- Glossy dark front of a robot vacuum cleaner's charging dock. Two infrared lamps behind it guide the robot home.
- Datum: the middle of the dock's front face, at the floor; depth runs backwards.
- The dock's tower is 128 mm wide with 22 mm corner radii, and leans inwards by 0.6 degrees. The window must continue its surface.
- Opening in the tower: from 12.5 to 93.5 mm height, across the front, round both corners and back to 28 mm depth.
- The window is glued into this opening, edge to edge with the tower's 2 mm wall.
- Lamps at 61.8 mm height, shining forwards. A baffle between their beams starts at 4.5 mm depth.
- Light knocks from the docking robot.
- 100,000 a year.

The beams have to pass while lamps and board stay hidden. PC can be tinted to look black and still let infrared through, and it stands the robot's knocks.

The window is a shell 2 mm thick that wraps the whole front: 128 mm across, round both corners and 5 to 6 mm along each flank. Carrying it past the corners puts its upright joints on the flanks, out of sight from the front. At 2 mm it stays at least 1.5 mm clear of the baffle, even at the top, where it leans towards it.

It is 80.7 mm high, with 0.15 mm of air above and below. Over this height the window and the opening can each stray by about 0.1 mm in moulding, together 0.2 mm of the 0.3 mm there is. With a tighter 0.03 mm at each edge, a window could be up to 0.14 mm too high for its opening, and many would not go in. The price is that these joints show as fine lines. Its rear edges lean forwards with the draft, and the joints on the flanks open from 0.05 mm at the foot to 0.9 mm at the top. The constant wall avoids lens effects in the beams.

The mould draws it along its height. The tower's 0.6 degree lean is then its draft, and the wrapped shape needs no slide.

The part in CadQuery (millimetres):

```python
"""Dock window."""

import cadquery as cq

DRAFT = 0.6
WALL = 2.0
DOCK_HALF, DOCK_DEPTH, DOCK_HEIGHT, DOCK_CORNER = 64, 53, 96, 22
RAMP_Z = 0.6
DOCK_WINDOW_X, DOCK_WINDOW_Z, DOCK_WINDOW_TOP = 28, 12.5, 93.5


def tower(inset):
    outline = (
        cq.Sketch()
        .rect(DOCK_DEPTH - 2 * inset, 2 * (DOCK_HALF - inset))
        .vertices()
        .fillet(DOCK_CORNER - inset)
    )
    return (
        cq.Workplane("XY", origin=(DOCK_DEPTH / 2, 0, RAMP_Z))
        .placeSketch(outline)
        .extrude(DOCK_HEIGHT - RAMP_Z, taper=DRAFT)
    )


# air for the scatter of both mouldings
x0, x1 = -5, DOCK_WINDOW_X - 0.05
z0, z1 = DOCK_WINDOW_Z + 0.15, DOCK_WINDOW_TOP - 0.15
opening = (
    cq.Workplane("XY", origin=((x0 + x1) / 2, 0, z0))
    .rect(x1 - x0, 160)
    .extrude(z1 - z0, taper=DRAFT)
)

window = tower(0).cut(tower(WALL)).intersect(opening)

result = window
```
